Wanted: the wheel through which a gearmotor drives a pool cleaner's track at 0.28 m/s, 30,000 a year. The shaft turns at 85 rpm and gives 2.2 N m, 5 at peak. Measure inboard from the track's middle plane. The track is 26 wide, its band 3.5 thick, with cogs at 16.5 pitch, 3 high and 5 wide at mid-height, with 15 degree flanks. A bearing of 28 x 7, centred on the plane, carries the wheel. The 10 mm shaft ends at 23.5 and has a 3 x 18 cross pin at 28. Motor and shaft are pushed in sideways without anyone seeing or turning the pin, and must pull out again while the wheel stays. A wall with a 25.2 hole stands at 23 to 29, a thrust collar ends at 17, and the motor's housing begins at 39. Pool water wets it all.

The speed fixes the teeth: 0.28 m/s at 85 rpm is 198 mm a turn, or 12 pitches of 16.5. Acetal runs wet without grease and moulds accurately; it is injected and parted at the flange.

The bearing's seat is 0.08 under 28 mm and lies in the track's middle plane, so the track's pull doesn't tip the wheel. A 2.5 mm flange on the inner side guides the band and faces the thrust collar with 1 mm to spare.

A hollow hub, about 24 mm in diameter, passes the wall's hole with some 0.5 mm all round and ends 33 inboard. Inside are eight ribs, pointed at the mouth, so the pin slides off them into a slot at whatever angle it arrives. The slots then narrow to 3.1 mm.

At 5 N m each end of the pin presses with 5,000 / (2 × 7.35) = 340 N on a rib. The round pin meets the rib's flat flank along a line 3.2 mm long and at first only some 0.5 mm wide. That makes 340 / (3.2 × 0.5) = 210 MPa, and acetal yields at about 65, so peaks dent the ribs. By the time the pin bears on a width of 1.6 mm, the pressure is down to 340 / (3.2 × 1.6) = 66 MPa and the groove is 0.23 mm deep. The ribs still drive the wheel then, but with up to 0.5 mm more play at the pin, and wear comes on top.

The part in CadQuery (millimetres):

```python
"""Drive pulley. Eight pointed ribs in its blind hub turn it until the drive shaft's pin drops between them."""

import math
import cadquery as cq

WALL, LEAST_DRAFT = 2.5, 0.6
GRIP = 0.08  # interference of the press fits
TRACK_X, TRACK_W = 163, 26
BAND = 3.5
COG_H = 3
COG_W = 5
COG_FLANK = 15
PITCH, DRIVE_TEETH = 16.5, 12
DRIVE_R = DRIVE_TEETH * PITCH / (2 * math.pi)  # to the middle of the band
FLANGE_X = 160
HUB_X = 143
DRUM_L = TRACK_X + TRACK_W - FLANGE_X
BEARING_D = 28
BEARING_W = 7
BEARING_X = TRACK_X + (TRACK_W - BEARING_W) / 2
DRIVE_SHAFT_D = 10
PIN_X = 148
PIN_D = 3


def both_sides(corners):
    """Completes the right half of an outline with its mirror image."""
    return [*corners, *[(-u, v) for u, v in reversed(corners)]]


def lean(length, draft=LEAST_DRAFT):
    return abs(length) * math.tan(math.radians(draft))


def prism(start, end, corners, end_corners):
    """A drafted prism along z, from one outline to the other."""
    return (
        cq.Workplane("XY", origin=(0, 0, start))
        .polyline(corners).close()
        .workplane(offset=end - start)
        .polyline(end_corners).close()
        .loft(ruled=True)
    )


def turned(corners):
    """The outline (radius, z) revolved about z."""
    return cq.Workplane("XZ").polyline(corners).close().revolve(360, (0, 0, 0), (0, 1, 0))


def around(shape, count):
    return [shape.rotate((0, 0, 0), (0, 0, 1), 360 * k / count) for k in range(count)]


def cog_half(depth):
    """Half the width of a cog, that far from the band."""
    return COG_W / 2 + (COG_H / 2 - depth) * math.tan(math.radians(COG_FLANK))


# Flange, drum and bearing seat; z = 0 is the inner face of the flange
rim, flange = DRIVE_R - BAND / 2, DRIVE_R + 2
step, seat, inside = BEARING_X - FLANGE_X, (BEARING_D - GRIP) / 2, rim - 2.3


def rib(grow=0):
    u0, u1, v = seat + 1 - grow, inside + 0.8 + grow, 0.8 + grow
    return [(u0, -v), (u1, -v), (u1, v), (u0, v)]


def groove(floor, mouth, play, grow=0):
    """The section of a groove, with every side moved outward by grow."""
    play += grow / math.cos(math.radians(COG_FLANK))
    floor, mouth = floor + grow, mouth - grow
    return [(rim - depth, side * (cog_half(depth) + play)) for depth, side in ((floor, -1), (mouth, -1), (mouth, 1), (floor, 1))]


pulley = turned([
    (12, 0), (flange, 0), (flange, WALL), (rim + 0.1, WALL), (rim - 0.2, DRUM_L),
    (inside + 0.1, DRUM_L), (inside - 0.2, WALL), (seat + 2.2, WALL), (seat + 1.9, DRUM_L),
    (seat + 0.6, DRUM_L), (seat + 0.4, step + BEARING_W + 1.5), (seat, step + BEARING_W),
    (seat, step), (12.5, step), (12.3, WALL),
])
for web in around(prism(1, DRUM_L - 6, rib(), rib(-lean(DRUM_L - 7))), DRIVE_TEETH // 2):
    pulley = pulley.union(web)

# the wall runs on under each groove
backing = prism(1, DRUM_L, groove(COG_H + 2, 1.2, 2.3), groove(COG_H + 2, 1.2, 2.3, -lean(DRUM_L - 1)))
for tool in around(backing, DRIVE_TEETH):
    pulley = pulley.union(tool)
cog = prism(WALL, DRUM_L + 1, groove(COG_H + 0.2, -1, 0.3), groove(COG_H + 0.2, -1, 0.3, lean(DRUM_L + 1 - WALL)))
for tool in around(cog, DRIVE_TEETH):
    pulley = pulley.cut(tool)

# Blind hub with its pointed ribs
mouth, flare, half = HUB_X - FLANGE_X, PIN_X - FLANGE_X - PIN_D / 2, PIN_D / 2 + 0.05
r, wall = DRIVE_SHAFT_D / 2 + 0.7, 10
slot = (
    cq.Workplane("YZ")
    .polyline(both_sides([(half, 0), (half + 0.15, flare), (half + 2.9, mouth)])).close()
    .extrude(12, both=True)
)
ribs = turned([(r, 0), (wall + 0.6, 0), (wall + 0.6, mouth), (r + 0.2, mouth)])
for k in range(4):
    ribs = ribs.cut(slot.rotate((0, 0, 0), (0, 0, 1), 45 * k))

hub = turned([
    (0, WALL), (12.4, WALL), (12.4, 0), (12.2, 0), (12, mouth + 0.6),
    (11.5, mouth), (wall + 0.2, mouth), (wall, 0), (0, 0),
])

result = pulley.union(hub).union(ribs)
```
